On top of our portal stands a bent tube that carries a safety scanner out over the work area. It needs a foot, and the tube must come off for transport.

Datum is the centre of a 25 mm cable hole in the top of the portal beam. The hole has a rubber bush whose flange is 31 mm across and stands 2 mm up. The beam is a 120 mm steel tube with 6 mm wall and 9 mm corner radii, so 102 mm of its top is flat. The boom, 48 mm outside and 40 mm inside, rises on the datum. Scanner and canopy weigh about 6 kg with their brackets, centred 200 mm in front. The scanner's cable runs down inside the boom and through the bush. We build 10 a year.

A flat plate does this: 12 mm S235, laser-cut, 200 x 100 mm with 10 mm corners, welded to the boom and painted with it. The 100 mm width stays on the flat of the beam, clear of its corner radii.

The middle hole is 34 mm. It goes round the bush flange with 1.5 mm to spare, so the plate lies flat, and it is smaller than the tube's 40 mm bore, so the tube end stands fully on metal.

Four M6 screws at 160 x 70 mm go into threads in the beam's 6 mm wall, and the boom lifts off when they are out. The load tips it forward with 6 x 9.81 x 0.2 = 11.8 N m. Over the 70 mm between the rows that is 168 N, or 84 N a screw, which is little for an M6. The long side lies along the beam, where there is room for a key beside the tube.

The model, in OpenSCAD:

```openscad
// Boom foot. The datum, the centre of the cable hole in the beam's top, lies at x 1550, y 2620, z 270; x runs along the beam, y up from its top and z to the front.

$fn = 96;

TOP_MEMBER_V = [2500, 2620];
PLATE = 12;
BOOM_X = 1550;
BOOM_W = 270;
PORT_D = 25;
CLEARANCE = 6.6;  // M6

module outline(size, radius) {
    offset(r = radius)
        square([size[0] - 2 * radius, size[1] - 2 * radius], center = true);
}

module foot() {
    translate([BOOM_X, TOP_MEMBER_V[1] + PLATE, BOOM_W])
        rotate([90, 0, 0])
            linear_extrude(PLATE)
                difference() {
                    outline([200, 100], 10);
                    for (x = [-160 / 2, 160 / 2], z = [-70 / 2, 70 / 2])
                        translate([x, z])
                            circle(d = CLEARANCE);
                    circle(d = PORT_D + 9);
                }
}

foot();
```
